- Joins a robot's shoulder joint to the tube of its upper arm. Datum: the joint's port face, z along the arm.
- Port: bore 110 mm, 6.5 mm deep. Twelve M6 hexagon screws with 12 mm washers already stand loose in it, on a 126 mm circle, the first at 15°. The part goes over their heads and is locked by a 10° twist.
- An M4 locating screw points inward at 90°, 3.5 mm behind the face.
- A spanner needs side access to the heads within 13 mm of the face. A cover ring of 143 mm bore closes that gap later.
- Tube: 100 mm outside, end face at z = 80, bored to 93 mm for 19 mm. A 5 mm pin clocks it at 45°, at z = 89.
- Bending moment: 281 N m lasting, 459 N m peak.
- Three 3 mm leads pass through.
- 100 a year.

Nearly everything here is round, so the part is turned from thick 6061-T6 tube, and the keyholes are milled.

**Port side.** A 109.9 mm spigot centres it. The 6 mm flange has twelve keyholes, 12.5 mm wide to pass the washers and 6.6 mm where the shanks end up. A notch in the spigot takes the locating screw. Behind the flange a 7 mm groove gives room for washer and head, 5.6 mm together, and for the spanner.

**Tube side.** The outside sweeps from 145 mm down to the tube's 100 mm. The 92.9 mm stub goes 18 mm into the tube and leaves 0.1 mm for epoxy. At 459 N m the bond sees 459,000 / (π x 46.5² x 17) = 4 MPa.

**Walls.** The neck is 4.5 mm thick and the stub 4 mm. The stub is the weaker: 459,000 / 23,800 = 19 MPa.

CAD program (FreeCAD, mm):

```python
"""Shoulder end."""

import math
import FreeCAD as App
import Part
from FreeCAD import Vector

CLEAR = {2.5: 2.9, 3: 3.4, 4: 4.5, 5: 5.5, 6: 6.6, 8: 9, 10: 11}
TWIST_PLAY = 0.1
LEAD_IN = 0.5

d = 149
front = 13  # width of the coupling's gap, where the housing begins
port_d = 145
rim = 6  # thickness of the keyhole flange
pilot = (110, 6)  # diameter, length
bolts = (126, 12, 6, 18, 12.5)  # bolt circle, count, thread, length, keyhole
locator = (4, 20)  # thread, length

COVER = 1.5
TWIST = 10
SPIGOT_WALL = 3
UPPER_TUBE = (100, 4)
SOCKET = 18
TUBE_SKIM, LINK_BOND, LINK_PIN = 0.5, 0.1, (5, 8)  # cut that trues a tube's bore; play for the epoxy; the pin that clocks each end
LOWER_FLARE = 80
TIE_ANGLES = (45, 125)

flange_d = d - 4 * COVER


def polar(r, angle, z=0):
    return Vector(r * math.cos(math.radians(angle)), r * math.sin(math.radians(angle)), z)


def half_section(points):
    """The face to revolve about z, through (r, z); (r, z, radius) is reached by an arc."""
    edges = []
    for a, b in zip(points, [*points[1:], points[0]]):
        start, end = Vector(a[0], 0, a[1]), Vector(b[0], 0, b[1])
        if len(b) > 2:
            chord = end - start
            sagitta = b[2] - math.sqrt(b[2] ** 2 - (chord.Length / 2) ** 2)
            middle = (start + end) * 0.5 + Vector(-chord.z, 0, chord.x) * (sagitta / chord.Length)
            edges.append(Part.Arc(start, middle, end).toShape())
        else:
            edges.append(Part.LineSegment(start, end).toShape())
    return Part.Face(Part.Wire(edges))


def locator_angle():
    return 360 / bolts[1] * math.ceil(bolts[1] / 4)


def spigot_and_rim():
    """(r, z) outside a keyhole flange, from the spigot's tip to the back of the rim."""
    r = (pilot[0] - TWIST_PLAY) / 2
    return [(r - LEAD_IN, -pilot[1]), (r, LEAD_IN - pilot[1]), (r, 0), (flange_d / 2 - LEAD_IN, 0), (flange_d / 2, LEAD_IN), (flange_d / 2, rim)]


def keyhole_cutters():
    """Keyholes for the hexagon heads, and the notch that the locating screw enters"""
    pcd, count, m, _, wide = bolts
    r, half = pcd / 2, CLEAR[m] / 2
    cutters = []
    for k in range(count):
        angle = 360 * (k + 0.5) / count
        stop = angle + TWIST
        slot = Part.Wire([
            Part.Arc(polar(r + half, angle), polar(r + half, angle + TWIST / 2), polar(r + half, stop)).toShape(),
            Part.LineSegment(polar(r + half, stop), polar(r - half, stop)).toShape(),
            Part.Arc(polar(r - half, stop), polar(r - half, angle + TWIST / 2), polar(r - half, angle)).toShape(),
            Part.Arc(polar(r - half, angle), polar(r, angle) + polar(half, angle - 90), polar(r + half, angle)).toShape(),
        ])
        cutters.append(Part.Face(slot).extrude(Vector(0, 0, rim)))
        cutters.append(Part.makeCylinder(wide / 2, rim, polar(r, stop)))
    width = locator[0] + 0.1
    notch = Part.makeBox(12, width, pilot[1], Vector(pilot[0] / 2 - 4 - 6, -width / 2, -0.5 - pilot[1]))
    notch.rotate(Vector(0, 0, 0), Vector(0, 0, 1), locator_angle())
    return cutters + [notch]


def link_socket(tube):
    return tube[0] - 2 * (tube[1] - TUBE_SKIM)


def link_pin(tube, angle, z):
    """Hole for the pin that clocks a link's end."""
    return Part.makeCylinder(LINK_PIN[0] / 2, LINK_PIN[1] + 2, polar(tube[0] / 2, angle, z), polar(-1, angle))


def link_end_profile(tube, length):
    """Keyhole flange, groove for the screw heads, flare, and the stub that goes into the tube."""
    neck, flare, stub = pilot[0] / 2 - 0.5, port_d / 2, (link_socket(tube) - LINK_BOND) / 2
    mouth, bore, step = pilot[0] / 2 - SPIGOT_WALL - 2, stub - 4, front + 12
    sweep_r = ((length - front - 5) ** 2 + (flare - tube[0] / 2) ** 2) / (flare - tube[0] / 2)
    return ([*spigot_and_rim(), (neck, rim), (neck, front), (flare, front), (flare, front + 5), (tube[0] / 2, length, round(sweep_r, -1)), (stub, length), (stub, length + SOCKET - 1), (stub - 1, length + SOCKET)],
            [(bore, length + SOCKET), (bore, step + 2 * abs(mouth - bore)), (mouth, step), (mouth, -pilot[1])])


tube = UPPER_TUBE
length = LOWER_FLARE
angle = TIE_ANGLES[0]

outside, inside = link_end_profile(tube, length)
end = half_section(outside + inside).revolve(Vector(0, 0, 0), Vector(0, 0, 1), 360)
end = end.cut(keyhole_cutters())
end = end.cut(link_pin(tube, angle, length + SOCKET / 2))

result = end.removeSplitter()
Part.show(result)
```
